Three equal gears in a robot reducer share one central pinion, and each drives a crank at 600 rpm. That makes 9,000 a year. Height 0 is the top of the crank's bearing cone, on which the gear must stand.

- Pinion: axis 43 mm away; 17 teeth, module 1.25, 20°, shifted +0.3. All three gears must mesh while their cranks point the same way.
- Crank: a 17.012 mm journal up to 0.5, then a side-fit spline from 6.7 up, with 14 teeth of module 1, 25°, shifted +1.65, 16.8 mm outside. A 1 mm circlip sits in a groove at 11.0.
- Carrier: a 35 mm hole up to 4.2, then a pocket of 71.5 mm with a 3 mm radius round its floor. A bracket closes it at 20.2.

Shock torque is 33 Nm per gear. The spline may have no play. The teeth may have 0.1 mm, since tooth grinding is too dear here.

The centre distance fixes the tooth count: 2 × 43 / 1.25 − 17 is close to 52. A shift of −0.4 brings the pair to 43 mm and the outside to 66.5 mm, which leaves 2.5 mm to the pocket's wall and 0.9 mm to the radius at its floor. Since 52 + 17 divides by three, all gears mesh while their cranks point the same way. Each must go onto the right spline tooth, found with a pinion in place: any other but the opposite one sets its teeth at least 0.5 mm off.

The blank is turned from 16MnCr5 bar and its spline broached. The teeth are hobbed from that spline, so every gear has the same timing, then carburised and left unground, with 0.1 mm of backlash.

The teeth are 7 mm wide. At shock, 33 Nm / 32.5 mm puts about 1,000 N on them; the root stress, estimated at 620 MPa, is still to be tested.

A slim skirt, 21 mm outside, reaches 5.2 mm down through the carrier's hole to the cone and sets the height. The spline is 0.02 mm tight on each tooth's thickness, so it has no play. A dish 1.2 mm deep takes the circlip below the gear's face.

CAD program (CadQuery, mm):

```python
"""Spur gear. Its z = 0 is the lower face of the teeth, 5.2 above the brief's height 0.

The height constants count from the reducer's far face, 67.8 below the brief's height 0.
"""

import math
import cadquery as cq

LEAD = 0.5  # chamfer on bores, spigots and edges
MID_Z = 43.5  # middle of the land inside the reducer's case
PIN_RING_W = 22  # width of that land
SHOULDER_RISE = 0.3  # of the crank's upper shoulder over that land; a washer and the bearing's cone stand on the shoulder
SPLINE = dict(module=1, teeth=14, pressure_angle=25, shift=1.65)  # stub teeth, one module deep
SPLINE_Z0 = 74.5
SPLINE_BORE = 15.2
SPLINE_ROOT_D = 17.2  # in the gear
SPLINE_PRESS = 0.02  # on each tooth's thickness; gears and cranks are gauged and paired after hardening
WASHER_T = 1
TAPER_CONE_W = 12
GEAR = dict(module=1.25, teeth=52, pressure_angle=20, shift=-0.4)
GEAR_D = GEAR["module"] * (GEAR["teeth"] + 2 + 2 * GEAR["shift"])
GEAR_BACKLASH = 0.1  # for teeth that are hardened and not ground
GEAR_Z1 = 80
GEAR_W = 7
DISH_D = (35, 37.4)  # floor and rim
DISH_DEPTH = 1.2
GEAR_HUB_D = (17.4, 21)  # a skirt that stands on the upper cone
GEAR_HUB_ROOT = 1
RING_Z1 = MID_Z + PIN_RING_W / 2
SHOULDER_Z1 = RING_Z1 + SHOULDER_RISE
GEAR_Z0 = GEAR_Z1 - GEAR_W
GEAR_HUB_Z0, GEAR_HUB_Z1 = SHOULDER_Z1 + WASHER_T + TAPER_CONE_W, GEAR_Z1 - DISH_DEPTH


def polar(radius, angle, centre=(0, 0)):
    return centre[0] + radius * math.cos(math.radians(angle)), centre[1] + radius * math.sin(math.radians(angle))


def half_tooth(radius, module, teeth, pressure_angle, shift, thinner=0):
    """Half the angle that an involute tooth takes up at this radius."""
    alpha, pitch_r = math.radians(pressure_angle), module * teeth / 2
    here = math.acos(pitch_r * math.cos(alpha) / radius)
    thick = module * (math.pi / 2 + 2 * shift * math.tan(alpha)) - thinner
    return math.degrees(thick / (2 * pitch_r) + math.tan(alpha) - alpha - math.tan(here) + here)


def root_radius(module, teeth, shift, **_):
    return module * (teeth / 2 + shift - 1.25)


def toothed(gear, tip_r, flank_r, root_r, thinner=0):
    """An outline with involute flanks from flank_r to tip_r and round roots; one tooth points along x."""
    pitch, radii = 360 / gear["teeth"], (flank_r, (flank_r + tip_r) / 2, tip_r)
    half = [half_tooth(r, **gear, thinner=thinner) for r in radii]
    outline = cq.Workplane("XY").moveTo(*polar(flank_r, -half[0]))
    for k in range(gear["teeth"]):
        rise, fall = ([polar(r, k * pitch + side * h) for r, h in zip(radii, half)] for side in (-1, 1))
        outline = (
            outline.threePointArc(rise[1], rise[2])
            .threePointArc(polar(tip_r, k * pitch), fall[2])
            .threePointArc(fall[1], fall[0])
            .threePointArc(polar(root_r, (k + 0.5) * pitch), polar(flank_r, (k + 1) * pitch - half[0]))
        )
    return outline.close()


root, floor, rim = root_radius(**GEAR), DISH_D[0] / 2, DISH_D[1] / 2
bore, skirt, hub = SPLINE_BORE / 2, GEAR_HUB_D[0] / 2, GEAR_HUB_D[1] / 2
foot, start, dish = (z - GEAR_Z0 for z in (GEAR_HUB_Z0, SPLINE_Z0, GEAR_HUB_Z1))

hub_body = (
    cq.Workplane("XZ")
    .moveTo(0, foot)
    .lineTo(hub, foot)
    .lineTo(hub, -GEAR_HUB_ROOT)
    .threePointArc(polar(GEAR_HUB_ROOT, 135, (hub + GEAR_HUB_ROOT, -GEAR_HUB_ROOT)), (hub + GEAR_HUB_ROOT, 0))
    .lineTo(0, 0)
    .close()
    .revolve(360, (0, 0, 0), (0, 1, 0))
)
hollow = (
    cq.Workplane("XZ")
    .polyline([(0, foot), (skirt + LEAD, foot), (skirt, foot + LEAD), (skirt, start - (skirt - bore)), (bore, start), (bore, dish - LEAD),
               (bore + LEAD, dish), (floor, dish), (rim, GEAR_W), (0, GEAR_W)])
    .close()
    .revolve(360, (0, 0, 0), (0, 1, 0))
)
result = (
    toothed(GEAR, GEAR_D / 2, root + 0.7, root, GEAR_BACKLASH)
    .extrude(GEAR_W)
    .union(hub_body)
    .cut(hollow)
    .cut(toothed(SPLINE, SPLINE_ROOT_D / 2, bore, bore, SPLINE_PRESS).extrude(GEAR_W))
)
```
